Behind the rack of an air piston goes a small pad that bears on the cylinder wall. Radii are from the cylinder's axis; widths are centred on the rack.

The wall is at 30 mm radius, hard anodised. The rack's back has two lengthwise spines, each about 4 mm thick and together 19.1 mm wide at most. Their crests are at about 29 mm, and a turned groove 12.2 mm long crosses them, with its floor at 27.5 mm. Outside the spines the back is flat, 21 mm from the axis. A 3 mm air hole in the wall lies 15 mm to one side of centre, and the pad must not run over it.

The pad travels 22 mm with the piston. If the valve jams open, closing air at 8 bar presses it outward with about 2.8 kN. It is greased and works from -20 to 80 °C. Two go in each actuator: 6,000 a year.

The groove already holds the pad lengthwise, so it can be a loose piece that the cylinder wall keeps in place. Acetal is chosen because it slides on anodised aluminium; the pad is injection moulded.

It is 12 mm long, for 0.1 mm of play at each end, and 25 mm wide, which stays 1 mm short of the air hole. The outer face has a 29.9 mm radius to match the wall with 0.1 mm of play. Spread over 12 x 25 mm, 2.8 kN makes about 9 MPa.

Underneath, a saddle of 27.5 mm radius sits on the groove's floor and leaves 2.4 mm of pad above it. The two spines give only some 95 mm² of support, about 30 MPa at 2.8 kN, so creep at 80 °C needs a test. Legs outside the spines reach down to 24 mm and stop the pad from shifting sideways. The gap between the legs is 19.4 mm. At 19.1 mm it would be no wider than the spines at their widest, and a pad could jam on them before it reached the groove's floor. The 0.15 mm of play on either side still keeps the pad over 0.8 mm short of the air hole.

CAD program (CadQuery, mm):

```python
"""Guide pad. The guide pad behind the rack; it straddles both spines, and z points away from the cylinder's axis."""

import cadquery as cq

BORE = 60
WEB_PITCH = 15
RING_PLAY = 0.2
SPINE_T = 4.5
SPINES_W = WEB_PITCH + SPINE_T
SHOE_L = 12
SHOE_W = 25
SHOE_SEAT_R = 27.5
SHOE_BASE = 24

outline = cq.Sketch().rect(SHOE_L, SHOE_W).vertices().fillet(1)
bore = cq.Workplane("YZ").circle((BORE - RING_PLAY) / 2).extrude(BORE / 2, both=True)
seat = (
    cq.Workplane("YZ")
    .circle(SHOE_SEAT_R)
    .extrude(SHOE_L, both=True)
    # the spines' draft leaves them 19.1 mm wide here, so the legs have 0.15 mm of play on either side
    .intersect(cq.Workplane("XY").box(2 * SHOE_L, SPINES_W - 0.1, BORE))
)

shoe = (
    cq.Workplane("XY", origin=(0, 0, SHOE_BASE))
    .placeSketch(outline)
    .extrude(BORE / 2 - SHOE_BASE, taper=1)
    .intersect(bore)
    .cut(seat)
)

result = shoe
```
